This part is the lower half of a liquid cold plate. It holds the coolant and bolts to a cabinet panel. Datum: middle of the underside, x lengthwise, z up, mm.

- Panel: four M5 bolts at x ±75, y ±62.5.
- Hose fittings: two 1/4-18 NPT, entering along x at the +x end, y ±38.25, z 9.5; 15 N m.
- Cover, aluminium 6063: outline 162 x 136, corners R4.3, seated at z 17.5. Below it hang a pad, 126.4 x 83.9 x 4.5 with R3.75 corners, then fins 5 high over 125.65 x 78. The body locates the pad and holds the fin tips. The joint is permanent and tight, with no seal ring.
- Coolant: 4 L/min from one fitting, across the fins in y, to the other; at most 1.5 m/s along the fin ends. Leak test 6.9 bar.
- M6 module screws at y ±46.5, between x −50 and 50, reach down to z 8 and stay dry.
- 1,000 a year.

A permanent joint to an aluminium cover, without a ring, points to vacuum brazing. I mill the body from 6061-T6 plate, since a die casting would blister in the furnace.

The pocket is 126.5 x 84 mm, which gives the pad 0.05 mm a side for location and filler. It is 9.55 mm deep, so the rim seats 0.05 mm before the fin tips. Its edge stays 1.5 mm from the M6 screws.

Two headers, 7.5 mm wide, run on the port axes and go 15 mm deep, partly under the fins. Their free section is 7.5 × 10.5 − 4.5 × 5 = 56 mm², so coolant moves at 1.2 m/s. The floor left is 2.5 mm; at 6.9 bar it bends at about 0.69 × 7.5² / (2 × 2.5²) = 3.1 MPa. Header ends of R3.75 suit a 6 mm cutter.

Each port has an 11.1 mm core bore that runs into its header, and 12.7 mm of taper thread. The thread comes within 1.2 mm of the joint face, so tightening needs a test.

The model, in OpenSCAD:

```openscad
// Body. Origin: the middle of the underside.

$fn = 96;

LENGTH = 162;
WIDTH = 136;
HEIGHT = 20;
CORNER_R = 4.3;
FLANGE = 2.5;
BODY_H = HEIGHT - FLANGE;
EDGE_CHAMFER = 0.5;
SEAM_CHAMFER = 0.3;
HOLE_D = 5.5;
HOLE_PITCH_X = 150;
HOLE_PITCH_Y = 125;
PORT_PITCH = 76.5;
PORT_Z = 9.5;
THREAD_D = 13.6;
THREAD_PITCH = 25.4 / 18;
THREAD_TURNS = 9;
TAPER = 1 / 16;
THREAD_L = THREAD_TURNS * THREAD_PITCH;  // a fitting goes 10 to 12 in, with sealant and 15 N m at most
MOUTH_D = 13.8;  // countersink
MOUTH_L = (MOUTH_D - THREAD_D) / 2 / (1 - TAPER / 2);  // where the countersink meets the taper
BORE_D = 11.1;
BORE_L = 20;
DRILL_ANGLE = 118;  // the standard's core drill runs on into the header
DRILL_POINT = BORE_D / 2 / tan(DRILL_ANGLE / 2);
PORT_YS = [-PORT_PITCH / 2, PORT_PITCH / 2];
FIN_H = 5;
HEADER_W = 7.5;
HEADER_DEPTH = 15;
POCKET_L = 126.5;
WALL = 7;
PAD_H = WALL - FLANGE;
TIP_PLAY = 0.05;  // under the milled fin tips, so that the rim seats first; the braze fills it
POCKET_DEPTH = PAD_H + FIN_H + TIP_PLAY;
eps = 0.01;

module corner_post() {
    cylinder(h = BODY_H, r1 = CORNER_R - EDGE_CHAMFER, r2 = CORNER_R - SEAM_CHAMFER);
    translate([0, 0, EDGE_CHAMFER])
        cylinder(h = BODY_H - EDGE_CHAMFER - SEAM_CHAMFER, r = CORNER_R);
}

module plate() {
    hull()
        for (x = [-1, 1], y = [-1, 1])
            translate([x * (LENGTH / 2 - CORNER_R), y * (WIDTH / 2 - CORNER_R), 0])
                corner_post();
}

// Through hole, chamfered at both ends
module screw_hole() {
    r = HOLE_D / 2;
    rotate_extrude()
        polygon([
            [0, -eps],
            [r + EDGE_CHAMFER + eps, -eps],
            [r, EDGE_CHAMFER],
            [r, BODY_H - SEAM_CHAMFER],
            [r + SEAM_CHAMFER + eps, BODY_H + eps],
            [0, BODY_H + eps]
        ]);
}

module header_outlines() {
    for (y = PORT_YS)
        hull()
            for (x = [-1, 1])
                translate([x * (POCKET_L - HEADER_W) / 2, y])
                    circle(d = HEADER_W);
}

// Core bore, taper thread, drill point; the mouth is at z = 0
module port() {
    rotate_extrude()
        polygon([
            [0, -BORE_L - DRILL_POINT],
            [BORE_D / 2, -BORE_L],
            [BORE_D / 2, -THREAD_L],
            [(THREAD_D - TAPER * THREAD_L) / 2, -THREAD_L],
            [MOUTH_D / 2 - MOUTH_L, -MOUTH_L],
            [MOUTH_D / 2 + eps, eps],
            [0, eps]
        ]);
}

difference() {
    plate();

    for (x = [-1, 1], y = [-1, 1])
        translate([x * HOLE_PITCH_X / 2, y * HOLE_PITCH_Y / 2, 0])
            screw_hole();

    // Fin pocket and two deeper headers
    translate([0, 0, BODY_H - POCKET_DEPTH])
        linear_extrude(POCKET_DEPTH + eps)
            hull() header_outlines();
    translate([0, 0, BODY_H - HEADER_DEPTH])
        linear_extrude(HEADER_DEPTH + eps)
            header_outlines();

    // Ports
    for (y = PORT_YS)
        translate([LENGTH / 2, y, PORT_Z])
            rotate([0, 90, 0])
                port();
}
```
